Between each two arms of a spray drone, a cover closes the side of the hub against mist and knocks. Origin at the hub's centre on top of its floor plate, x through the hub's corner, mm.

- Floor and roof plates are 41 apart. The floor's corner is at x = 236.7, and its edges run back through (207, ±51.4).
- The arms need the room outside the lines from there to (158, ±66.4).
- The roof, 1.2 thick, is cut back along (204.8, ±51.3) to (166, ±25).
- Floor holes for screws from below: 3.4 wide at (201.6, ±44.8).
- A 3.5 mm aerial may leave on either side near (176, ±61), 26 up.
- It goes on and off with both plates in place.
- 250 a year.

The cover has to slide in from outside between two fixed plates, so it is a shell open toward the hub and open below, where the floor plate closes it. At 250 a year a mould would not pay for this shape, and nylon powder printing makes it in one piece.

Walls are 1.3 mm. On top, a 1.6 mm lid fills the roof's cut-back corner and lies flush with it. A 1 mm ledge around the lid reaches under the roof's edge, so spray meets an overlap instead of an open joint. Walls and ledge stand 40.6 mm high in the gap of 41 mm: a print can come out 0.3 mm too tall, and at a full 41 mm the cover might not go in. The lid is 0.4 mm thicker than the roof, downward, to stay flush. The play is left as a 0.4 mm slit under the roof, over the ledge and the side walls. Spray still meets the overlap, but mist could drift through, so ledge and side walls are smeared on top with silicone grease before the cover slides in, and the grease fills the slit.

Two bosses, 11 mm high and 14 mm across, merge into the outer and side walls and have 2.3 mm pilots for tapping screws, so no inserts are needed. At 12 mm across, each boss would reach only 0.2 mm into the outer wall, on a neck 2.8 mm wide. Tightening the screw with 0.5 N m could bend this neck to 35 MPa, too near the 48 MPa or so at which printed nylon breaks. At 14 mm the neck takes in the corner between the two walls and is 10.9 mm wide, and the same tightening bends it to 2.3 MPa. A 5 mm hole in each side wall lets the aerial out on whichever side it is wanted. Left open, these holes would also let mist in, and a 3.5 mm aerial doesn't fill one. So a rubber patch, 12 mm across and 1 mm thick, is glued over each on the inside, and pierced 3 mm wide where the aerial passes. A plug would stand out into the arms' room.

The part in build123d (millimetres):

```python
"""Edge cover."""

import math
from build123d import *

TAPPING_PILOT = 2.3
ARMS = 6
ROOF_SHEET = 1.2
HUB_GAP = 41
COVER_H = 40.6  # leaves play to slide in between the plates
HUB_FLAT = 205
HUB_TIP = HUB_FLAT / math.cos(math.pi / ARMS)
COVER_CORNER, COVER_ROOT, COVER_WALL = (HUB_FLAT, 59), (170, 21.5), 1.3  # along and across an arm
COVER_SCREW, COVER_HOLE, COVER_HOLE_D = (197, 62), (183, 35, 26), 5
ROOF_NOTCH = (166, 25)  # along and across a cover


def polar(r, angle):
    return r * math.cos(math.radians(angle)), r * math.sin(math.radians(angle))


def turn(point, angle):
    c, s = polar(1, angle)
    return point[0] * c - point[1] * s, point[0] * s + point[1] * c


def facing(at, way):
    """A location whose z axis points that way."""
    return Plane(at, z_dir=way).location


def on_cover(point):
    """A point given along and across an arm, in the frame of the cover on its left."""
    return turn(point, -180 / ARMS)


(cx, cy), root = on_cover(COVER_CORNER), on_cover(COVER_ROOT)
skin = [root, (cx, cy), (HUB_TIP, 0), (cx, -cy), (root[0], -root[1])]
lid = [(cx, cy + 0.5), (HUB_TIP, 0), (cx, -cy - 0.5), (ROOF_NOTCH[0] + 1, ROOF_NOTCH[1] - 1), (ROOF_NOTCH[0] + 1, 1 - ROOF_NOTCH[1])]
sx, sy = on_cover(COVER_SCREW)
hx, hy = on_cover(COVER_HOLE[:2])
with BuildSketch() as plan:
    Polygon(*skin, align=None)
    fillet(plan.vertices().sort_by(Axis.X)[2:], 3)
with BuildPart() as cover:
    extrude(plan.sketch, COVER_H)
    with BuildSketch() as room:
        Polygon(*skin, align=None)
        offset(amount=-COVER_WALL, kind=Kind.INTERSECTION)
        with Locations((root[0], 0)):
            Rectangle(2 * COVER_WALL + 1, 2 * abs(root[1]) - 5.6)
    extrude(amount=COVER_H, mode=Mode.SUBTRACT)
    with BuildSketch(Plane.XY.offset(COVER_H - 1)):  # the ledge under the upper plate's notch
        add(plan.sketch)
        with Locations((ROOF_NOTCH[0] - 4, 0)):
            Rectangle(100, 124, align=(Align.MIN, Align.CENTER), mode=Mode.INTERSECT)
    extrude(amount=1)
    with BuildSketch(Plane.XY.offset(COVER_H)):  # the lid, flush with the upper plate
        Polygon(*lid, align=None)
        add(plan.sketch, mode=Mode.INTERSECT)
    extrude(amount=HUB_GAP + ROOF_SHEET - COVER_H)
    with BuildSketch(Plane.XY.offset(COVER_H - 1)):
        Polygon(*lid, align=None)
        offset(amount=-3, kind=Kind.INTERSECTION)
    extrude(amount=1, mode=Mode.SUBTRACT)
    with BuildSketch():  # screw bosses
        with Locations((sx + 1, sy), (sx + 1, -sy)):
            Circle(7)  # merges into both walls at the corner
        add(plan.sketch, mode=Mode.INTERSECT)
    extrude(amount=11)
    with Locations((sx, sy), (sx, -sy)):
        Cylinder(TAPPING_PILOT / 2, 11, align=(Align.CENTER, Align.CENTER, Align.MIN), mode=Mode.SUBTRACT)
    with Locations(*[facing((hx, side * hy, COVER_HOLE[2]), (1, -1.5 * side, 0)) for side in (1, -1)]):  # aerial holes, each under a rubber patch on the inside
        Cylinder(COVER_HOLE_D / 2, 10, mode=Mode.SUBTRACT)

result = cover.part
```
